- Closes a vibrating feeder's housing and carries a backlight under its moving platform.
- Datum: the housing's centre; z = 0 on the walls' upper edges.
- Side walls: M4 threads at (±83, ±175). The housing is 174 by 398 outside.
- Backlight: 208 by 306 by 5 mm, its corners rounded by 9 mm, 0.48 kg, centred at (0, −10), its light upward. M3 threads underneath at (±50, 140) and (±50, −160). Its cable leaves downward at (0, 100).
- Springs 20 mm wide stand through this level at (±58, ±177) and rock slightly; keep at least 1 mm away.
- Platform above: its thumb wheels, 40 mm wide at (0, ±179.5), come down to z = 13.5.
- Corners: the plate takes four M4 cap screws from above at (±100, ±189).
- Operators' hands rest on the edges.
- Make 3,000 a year.

The light is wider than the housing, so the plate overhangs the walls to 220 mm. The light lies flush in a milled recess 5 deep with 0.3 mm of play all round, which protects its edges and leaves a rim 5.7 mm wide at the sides.

At 10 mm thick the plate keeps 5 mm under the light for the M3 screws from below, and stays 3.5 mm under the thumb wheels at their lowest.

I cut it by laser from 6061 plate. A window of 140 by 260 under the light saves weight and lets the cable out, and still leaves a ledge at least 23 mm wide. Four 23 mm holes give the springs 1.5 mm all round.

The wall screws are countersunk, so nothing stands up there. There are also four M4 threads at the corners. The outer corners are rounded by 8 mm and the plate is painted. Rounding in plan alone would leave the outer edges sharp where hands rest, so top and bottom they get a 0.3 mm chamfer before painting.

The model, in build123d:

```python
"""Feeder top."""

from dataclasses import dataclass
from build123d import *

PITCH = {2.5: 0.45, 3: 0.5, 4: 0.7, 5: 0.8, 6: 1, 8: 1.25, 32: 1.5}
CLEAR = {3: 3.4, 4: 4.5, 6: 6.6, 8: 9}
CAP, BUTTON, SUNK, GRUB = "ISO4762", "ISO7380", "ISO10642", "ISO4026"
HEADS = {CAP: {3: (5.5, 3, 2.5), 4: (7, 4, 3), 8: (13, 8, 6)},  # head diameter, height, key
         BUTTON: {3: (5.7, 1.65, 2), 4: (7.6, 2.2, 2.5), 5: (9.5, 2.75, 3)},
         SUNK: {3: (6.72, 1.86, 2), 4: (8.96, 2.48, 2.5)},
         GRUB: {3: (3, 0, 1.5), 4: (4, 0, 2)}}
UP = (0, 0, 1)
DOWN = (0, 0, -1)


@dataclass(frozen=True)
class Holes:
    """Like holes that enter at the points `at`. A tapped hole's depth is that of its thread."""
    name: str
    d: float
    at: list
    depth: float
    way: tuple = DOWN
    tapped: bool = False
    blind: bool = False
    reamed: bool = False
    counterbore: tuple = ()
    countersink: float = 0

    @property
    def drill_d(self):
        return round(self.d - PITCH[self.d], 1) if self.tapped else self.d

    @property
    def drill_depth(self):
        return self.depth + (3 * PITCH[self.d] if self.tapped and self.blind else 0)


def both(*points):
    """Each point and its mirror image across the centre line."""
    return [(p[0], side * p[1], *p[2:]) for p in points for side in (1, -1)]


def corners(x, y):
    return both((x, y), (-x, y))


def level(points, z):
    return [(x, y, z) for x, y in points]


def shifted(points, by):
    return [(x + by[0], y + by[1]) for x, y in points]


FEEDER_W = 174
FEEDER_L = 398
SIDE_T = 8
TOP_W = 220
TOP_T = 10
EDGE_BREAK = 0.3  # chamfer on the outer edges, where hands rest
RIM_WINDOW = (200, 294)
RIM_WINDOW_Y = -10
BACKLIGHT_SIZE = (208, 306, 5)
BACKLIGHT_PLAY = 0.3
TOP_WINDOW = (140, 260)  # under the backlight
COIL_X = 58
COIL_Y = 177
SPRING_D = 20
COILS = corners(COIL_X, COIL_Y)
SIDE_X = (FEEDER_W - SIDE_T) / 2
TOP_SCREWS_Y = (-175, 175)
BACKLIGHT_BOLTS = shifted(corners(50, RIM_WINDOW[1] / 2 + 3), (0, RIM_WINDOW_Y))
BACKLIGHT_Z = TOP_T - BACKLIGHT_SIZE[2]


def profile(*points):
    """A half section (radius, height), to revolve about z."""
    with BuildSketch(Plane.XZ) as sketch:
        Polygon(*points, align=None)
    return sketch.sketch


def discs(d, points=((0, 0),)):
    with BuildSketch() as sketch:
        with Locations(*points):
            Circle(d / 2)
    return sketch.sketch


def oblong(x, y, r=0, at=(0, 0)):
    with BuildSketch() as sketch:
        with Locations(at):
            RectangleRounded(x, y, r) if r else Rectangle(x, y)
    return sketch.sketch


def pad(sketch, start, end, draft=0, mode=Mode.ADD, on=Plane.XY):
    """Extrudes a sketch from one height to another; with draft it narrows toward the end."""
    solid = extrude(sketch, abs(end - start), dir=UP, taper=draft, mode=Mode.PRIVATE)
    add((solid if end > start else solid.mirror(Plane.XY)).moved(on.location * Pos(0, 0, start)), mode=mode)


def pocket(sketch, start, end, draft=0, on=Plane.XY):
    pad(sketch, start, end, draft, Mode.SUBTRACT, on)


def drill(*groups):
    """Cuts holes with their counterbores, countersinks and drill points."""
    for holes in groups:
        r, core, deep = holes.d / 2, holes.drill_d / 2, holes.drill_depth
        mouth, end = [(r, 0)], [(0, holes.depth)]
        if holes.counterbore:
            wide, sunk = holes.counterbore
            mouth = [(wide / 2, 0), (wide / 2, sunk), (r, sunk)]
        if holes.countersink:
            mouth = [(holes.countersink / 2, 0), (r, holes.countersink / 2 - r)]
        if holes.blind:
            end = [(core, holes.depth), (core, deep)] * holes.tapped + [(0, deep + 0.6 * core)]
        cutter = revolve(profile((0, 0), *mouth, (r, holes.depth), *end), mode=Mode.PRIVATE)
        with Locations(*[Plane(p, z_dir=holes.way).location for p in holes.at]):
            add(cutter, mode=Mode.SUBTRACT)


def sunk(d, name, at, depth, way=DOWN):
    return Holes(name, CLEAR[d], at, depth, way, countersink=HEADS[SUNK][d][0])


TOP_SCREWS, TOP_CORNERS = [(x, y) for x in (SIDE_X, -SIDE_X) for y in TOP_SCREWS_Y], corners(TOP_W / 2 - 10, FEEDER_L / 2 - 10)
TOP_HOLES = [sunk(4, "wall screws", level(TOP_SCREWS, TOP_T), TOP_T),
             Holes("backlight screws", CLEAR[3], level(BACKLIGHT_BOLTS, 0), BACKLIGHT_Z, UP),
             Holes("corner screws", 4, level(TOP_CORNERS, TOP_T), TOP_T, tapped=True)]


def feeder_top_blank():
    with BuildSketch() as blank:
        RectangleRounded(TOP_W, FEEDER_L, 8)
        add(oblong(*TOP_WINDOW, 5, (0, RIM_WINDOW_Y)), mode=Mode.SUBTRACT)
        add(discs(SPRING_D + 3, COILS), mode=Mode.SUBTRACT)
    return blank.sketch


BACKLIGHT_RECESS = (*[size + 2 * BACKLIGHT_PLAY for size in BACKLIGHT_SIZE[:2]], 9)

with BuildPart() as top:
    pad(feeder_top_blank(), 0, TOP_T)
    chamfer([edge for face in top.faces().filter_by(Axis.Z) for edge in face.outer_wire().edges()], EDGE_BREAK)
    pocket(oblong(*BACKLIGHT_RECESS, (0, RIM_WINDOW_Y)), BACKLIGHT_Z, TOP_T)
    drill(*TOP_HOLES)

result = top.part
```
